A child presses this cap to wake or stop a toy robot, sometimes at its edge and sometimes with a 50 N thumb. Measured forward from the face of the switch board behind it, a 6 mm square tactile switch of 2.6 N ends at 5 mm and the chest's skin lies at 13.4 mm, leaning back about 12°; the fixed ring round the cap has a 21.3 mm bore and, 2 mm under the skin, a seat parallel to it in a pocket 25.8 mm wide. A soft tip with a 2 mm floor and a 2.5 mm bore is pulled over the cap's pusher, total travel is 1 mm, and 20,000 are made a year.

The switch needs 2.6 N and the thumb can give 50 N, so pressing and stopping are separate jobs. The cap is an ABS moulding, parted on the slant of its flange.

A 2.8 mm stem ends 7.1 mm ahead of the board. With the soft tip on, 0.1 mm is left before the switch. The tip squashes to take up the rest of the travel.

Two legs, 5 × 1.2 mm, end 1 mm ahead of the board. They carry the thumb at 50 / 12 = 4 MPa, or 8 MPa if one takes it all. They stand 4.2 mm from the centre, just clear of the switch, so a press on the cap's edge still clicks.

A 25.4 mm flange holds the cap in behind the ring. Its face follows the 12° seat, which also keeps the round cap from turning. The front is slightly domed, 0.8 mm proud.

The part in FreeCAD (millimetres):

```python
"""Chest button. z points backward and y up; the face of the switch board lies at z = 1.6."""

import math
import FreeCAD as App
import Part
from FreeCAD import Vector

DRAFT = 0.6  # degrees on the stem and the legs
BODY_ROWS = [(3, 67, 67, 76), (30, 78, 74, 86), (60, 83, 76, 89), (90, 81, 74, 87), (120, 72, 67, 79), (150, 53, 54, 60), (175, 27, 35, 34)]
BUTTON_Z = 96
BUTTON_D = 21
BUTTON_PROUD = 0.8
CHEST_R = 110
BUTTON_BORE, BUTTON_LIP, STEM_D = 26, 2, 2.8
BUTTON_PLAY, BUTTON_TRAVEL = 0.1, 1  # the switch clicks after 0.55; the soft tip takes up the rest, with 20 N at most
LEG_AT, LEG_W, LEG_T = 4.2, 5, 1.2  # the cap's stops stand close to the switch, so that a press on its edge still clicks
TIP_FLOOR = 2
BUTTON_BOSS_X = -68
BUTTON_EAR = 1.6
SWITCH_H = 5
SIDES = (-1, 1)  # left, right


def tan(degrees):
    return math.tan(math.radians(degrees))


def girth(z):
    """Front depth, rear depth and half width of the body at a height, on one smooth curve through its rows."""
    def size(k):
        return sum(row[k] * math.prod((z - other[0]) / (row[0] - other[0]) for other in BODY_ROWS if other is not row) for row in BODY_ROWS)
    return [size(k) for k in (1, 2, 3)]


def pillar(diameter, length):
    """A drafted round: its tip on z = 0, its root below."""
    return Part.makeCone(diameter / 2 + length * tan(DRAFT), diameter / 2, length, Vector(0, 0, -length))


def rib(width, thick, length):
    """A drafted rib or block that has these sizes on z = 0; its root lies below."""
    def outline(grow, z):
        x, y = (width + grow) / 2, (thick + grow) / 2
        return Part.makePolygon([Vector(-x, -y, z), Vector(x, -y, z), Vector(x, y, z), Vector(-x, y, z), Vector(-x, -y, z)])
    return Part.makeLoft([outline(2 * length * tan(DRAFT), -length), outline(0, 0)], True, True)


def rod(diameter, low, high):
    return Part.makeCylinder(diameter / 2, high - low, Vector(0, 0, low))


SLOPE = girth(BUTTON_Z + 0.5)[0] - girth(BUTTON_Z - 0.5)[0]
CHEST = App.Placement(Vector(0, 0, -girth(BUTTON_Z)[0] - BUTTON_BOSS_X), App.Rotation(Vector(1, 0, 0), -math.degrees(math.atan(SLOPE))))
BUTTON_FLANGE_T = 1.4
STEM_END = BUTTON_EAR - SWITCH_H - BUTTON_PLAY - TIP_FLOOR


def chest(proud):
    """A ball that follows the chest at the button, so far proud of it."""
    ball = Part.makeSphere(CHEST_R + proud)
    ball.Placement = CHEST * App.Placement(Vector(0, 0, CHEST_R), App.Rotation(Vector(1, 0, 0), 90))
    return ball


def behind(offset):
    """A block that fills the space behind the chest plane, from this offset on."""
    block = Part.makeBox(60, 60, 40, Vector(-30, -30, offset))
    block.Placement = CHEST * block.Placement
    return block


wall = 1.5
button = rod(BUTTON_D, -20, 0).common(chest(BUTTON_PROUD))
rim = [e for f in button.Faces if isinstance(f.Surface, Part.Sphere) for e in f.Edges]
button = button.makeFillet(0.7, rim)
flange = rod(BUTTON_BORE - 0.6, -20, 0).common(behind(BUTTON_LIP))  # its slant keeps the cap from turning
button = button.fuse(flange).removeSplitter()
button = button.cut(behind(BUTTON_LIP + BUTTON_FLANGE_T))
button = button.cut(rod(BUTTON_D - 2 * wall, -20, 0).common(chest(BUTTON_PROUD - 1.8)))
stem = pillar(STEM_D, STEM_END - CHEST.Base.z - 0.3).translated(Vector(0, 0, STEM_END))
button = button.fuse(stem)
for side in SIDES:  # legs that land on the board
    leg = rib(LEG_W, LEG_T, 16).translated(Vector(0, side * LEG_AT, BUTTON_EAR - BUTTON_TRAVEL))
    button = button.fuse(leg.common(chest(BUTTON_PROUD - 1)))

result = button.removeSplitter()
Part.show(result)
```
